We need the front rail of a camera slider; the back one is its mirror image. Two carriages run along its inner face, one above the other, and must be able to pass.

Measure from the rail's underside, inner face and drive end. The rollers are 15 mm across with 45 degree flanks, and their upright axes stand 5 mm inside the inner face. Their middles are 5 and 15.5 mm up. They run from 46 to 326 mm along the rail, and each presses up or down with as much as 95 N.

End blocks on the inner side take M3 screws at 12.5, 25, 344 and 361 mm, 10.25 mm up. The rail is 366 mm long. The upper carriage passes 25 mm above the underside, and there is 13 mm of room outward.

The rail also holds a live flat conductor in a liner, 5.8 mm wide and 2 mm high with its tape, which a wiper reaches from above. A small cap with an M2 screw closes the channel at 354 mm. Dry outdoor use; 1,500 a year.

Two tracks and a conductor channel along the whole length make this an extrusion: 6063, sawn, drilled and hard anodised against roller wear. Milling the same grooves over 366 mm would take far longer.

The section is 13 x 24 mm. Each track is a V, 7.6 mm wide at the mouth and 3 mm deep, with 45 degree flanks to match the rollers and a 1.6 mm floor that the crest doesn't touch. The flanks take load up, down and sideways.

The channel on top is 6 x 6 mm, with 3.5 mm walls. It leaves the conductor 4 mm below the top, out of reach of a flat metal object laid on the rail. About 1.6 mm of metal remains between the channel's corner and the upper track.

The M3 holes are countersunk from outside. They are a little wider than the 2.9 mm land between the tracks and nick the track edges, but only where no roller runs.

The part in CadQuery (millimetres):

```python
"""Near (front) rail. X runs from its drive end; its underside lies at z = 16, its inner face at y = -41."""

import cadquery as cq

PITCH = {2: 0.4}
CORE = {2: 1.6}
CLEAR = {3: 3.4}
SUNK_HEAD = 2.24  # ISO 10642, times the thread
CAP_THREAD = 5
RAIL_L, RAIL_IN, RAIL_OUT, RAIL_Z0, RAIL_Z1, RAIL_EDGE = 366, 41, 54, 16, 40, 1
TRACK_LOW, TRACK_HIGH, TRACK_DEPTH, TRACK_MOUTH = 21, 31.5, 3, 7.6
CHANNEL_Y, CHANNEL_W, CHANNEL_Z = 47.5, 6, 34
RAIL_SCREW_Z, DRIVE_SCREW_X, END_SCREW_X = (TRACK_LOW + TRACK_HIGH) / 2, (12.5, 25), (344, 361)
CAP_SCREW_X = 354


def tapped(body, where, d, depth):
    """Blind threads; their core holes go two pitches deeper."""
    top = cq.Workplane("XY", origin=where)
    body = body.copyWorkplane(top).hole(d, depth)
    return body.copyWorkplane(top).hole(CORE[d], depth + 2 * PITCH[d])


rail = (
    cq.Workplane("YZ")
    .center(-(RAIL_IN + RAIL_OUT) / 2, (RAIL_Z0 + RAIL_Z1) / 2)
    .rect(RAIL_OUT - RAIL_IN, RAIL_Z1 - RAIL_Z0)
    .extrude(RAIL_L)
    .edges("|X")
    .chamfer(RAIL_EDGE)
)

channel = (
    cq.Workplane("YZ")
    .center(-CHANNEL_Y, (CHANNEL_Z + RAIL_Z1) / 2)
    .rect(CHANNEL_W, RAIL_Z1 - CHANNEL_Z)
    .extrude(RAIL_L)
)
rail = rail.cut(channel)

mouth, root = TRACK_MOUTH / 2, TRACK_MOUTH / 2 - TRACK_DEPTH
for z in (TRACK_LOW, TRACK_HIGH):
    track = (
        cq.Workplane("YZ")
        .polyline([
            (-RAIL_IN, z - mouth),
            (-RAIL_IN, z + mouth),
            (-RAIL_IN - TRACK_DEPTH, z + root),
            (-RAIL_IN - TRACK_DEPTH, z - root),
        ])
        .close()
        .extrude(RAIL_L)
    )
    rail = rail.cut(track)

rail = (
    rail.copyWorkplane(cq.Workplane("XZ", origin=(0, -RAIL_OUT, 0)))
    .pushPoints([(x, RAIL_SCREW_Z) for x in DRIVE_SCREW_X + END_SCREW_X])
    .cskHole(CLEAR[3], SUNK_HEAD * 3, 90)
)
rail = tapped(rail, (CAP_SCREW_X, -CHANNEL_Y, CHANNEL_Z), 2, CAP_THREAD)

result = rail
```
